An instrument deck is screwed to four sheet legs of a lunar orbiter, and this part makes the joint at each leg. Measure from the craft's axis and from the deck's plane. The leg's web, 2 mm aluminium in a plane parallel to the axis, which runs 9 mm in front of the web's seating face, is notched from 241.5 to 254.5 mm out, 9.5 mm deep from the deck. Its sloping flange, 18 mm high from the web's seating face with a 2 mm inside bend, runs beyond the deck's plane from 254 mm out and 2.8 mm beyond to 220 mm out and 31.5 mm beyond. The deck has two M5 holes 248 mm out, 26 mm in front of the seating face and 10 mm behind it. Nothing may stand more than 256 mm out. The deck pushes or pulls radially with about 3.3 kN at launch; sixteen pieces cover a year.

The deck's two screws straddle the leg, so a bar has to cross the web. It is 12 × 9 × 48 mm, lies in the notch with 0.5 mm to spare and ends flush with the deck's plane. Each M5 thread runs through its full 9 mm.

A 4 mm plate grows from the bar and lies against the web. Four 4 mm rivets hold it: 3.3 kN over four is 0.83 kN each, or 66 MPa of shear. They are spread along the plate from one side of the deck's plane to the other, so that they also resist the bar's twist. The plate's long edge follows the sloping flange and stays just over 2 mm off it, clear of the bend.

Bar and plate are one piece of 6061-T6, milled from a block in three set-ups: one for each side of the plate, and one on the deck's face for the M5 threads. The rivet holes are drilled off the leg while a jig holds the bar in the deck's plane.

The part in CadQuery (millimetres):

```python
"""Deck fitting. Riveted to a leg's web, with its bar flush with the deck's plane. The deck is screwed to the bar on both sides of the web,
and takes the leg's push and pull, which the craft's thin skirt round the legs cannot.
x runs outward from the craft's axis. The deck's plane is y = 360, with the flange's slope beyond it at greater y; the web's seating face is z = 2, and its front is toward greater z"""

import cadquery as cq

RIM_Z = 360
SHEET_T = 2
FLANGE_W = 20
FOOT_WALL = 4
FOOT_RIVET_HOLE = 4.1
DECK_BAR_R = 248
DECK_BAR_SIZE = (12, 9, 48)
DECK_SCREW_PITCH = 36
DECK_STEM = [(220, 388), (210, 377), (235, 331), (250, 331)]
DECK_RIVETS = [(243, 338), (233, 352), (233, 366), (221, 376)]

DECK_BAR_OUT = DECK_BAR_R + DECK_BAR_SIZE[0] / 2
DECK_BAR_FRONT = RIM_Z - DECK_BAR_SIZE[1]
DECK_FITTING = [(DECK_BAR_OUT, DECK_BAR_FRONT), (DECK_BAR_OUT, RIM_Z), *DECK_STEM]

web = (
    cq.Workplane("XY", origin=(0, 0, SHEET_T))
    .polyline(DECK_FITTING)
    .close()
    .extrude(FOOT_WALL)
)
bar = cq.Workplane("XY", origin=(DECK_BAR_R, DECK_BAR_FRONT, FLANGE_W / 2)).box(
    *DECK_BAR_SIZE, centered=(True, False, True)
)
rivet_holes = (
    cq.Workplane("XY", origin=(0, 0, SHEET_T))
    .pushPoints(DECK_RIVETS)
    .circle(FOOT_RIVET_HOLE / 2)
    .extrude(FOOT_WALL)
)
# M5, tapped through the bar
screw_holes = (
    cq.Workplane("XZ", origin=(DECK_BAR_R, RIM_Z, FLANGE_W / 2))
    .rarray(1, DECK_SCREW_PITCH, 1, 2)
    .circle(5 / 2)
    .extrude(DECK_BAR_SIZE[1])
)

result = web.union(bar).cut(rivet_holes).cut(screw_holes)
```
